A hollow sheet-steel mast with two legs stands on a cabinet roof and carries a navigation scanner. Each leg needs a foot that joins its 2 mm sheet to the 4 mm steel roof.

At roof level the leg's inside is 34 mm across the vehicle and 116 mm along it. Each mm of height takes 0.21 mm off the first and 0.07 mm off the second. Its edges end 0.5 mm above the roof, and its inner corners are rounded to 2 mm. The two legs' middles are 350 mm apart. A bundle of leads, at most 9 mm thick, comes up through a 22.5 mm roof hole at the middle of each leg. The scanner's lead is threaded through with its M12 plug on, about 15 mm across.

Assume a person leans on the scanner with 200 N, 810 mm above the roof. The mast must come off, and hands reach the joint only from inside the cabinet. 100 a year.

With access only from below, the screws come up through the roof and the threads belong in the foot. It is a flat block, 32 × 115.3 mm, that just fits the narrowing leg at the block's top edge and is welded to its sheet.

Leaning forward or back is the worst case: 200 N × 0.81 m = 162 N m, half on each foot. Two M8 threads, 80 mm apart along the leg, hold this with about 0.8 kN on the far screw. The plate is 8 mm thick, so each thread is one diameter deep.

A 20 mm hole in the middle passes the leads and the 15 mm plug with room to spare. Corners of 3 mm clear the bends inside the leg.

Laser-cut S235 suits both welding and tapping. The foot is coated with the mast, its threads masked.

The part in CadQuery (millimetres):

```python
"""Mast foot."""

import cadquery as cq

BUTTON_HOLE = 22.5  # the roof's hole for the leads, cut to the usual size for 22 mm push buttons

FOOT, FOOT_SCREW = (32, 115.3, 8), 40

result = (
    cq.Workplane("XY")
    .box(*FOOT, centered=(True, True, False))
    .edges("|Z")
    .fillet(3)
    .faces(">Z")
    .workplane(origin=(0, 0, FOOT[2]))
    .hole(BUTTON_HOLE - 2.5)
    .pushPoints([(0, -FOOT_SCREW), (0, FOOT_SCREW)])
    .hole(8)
)
```
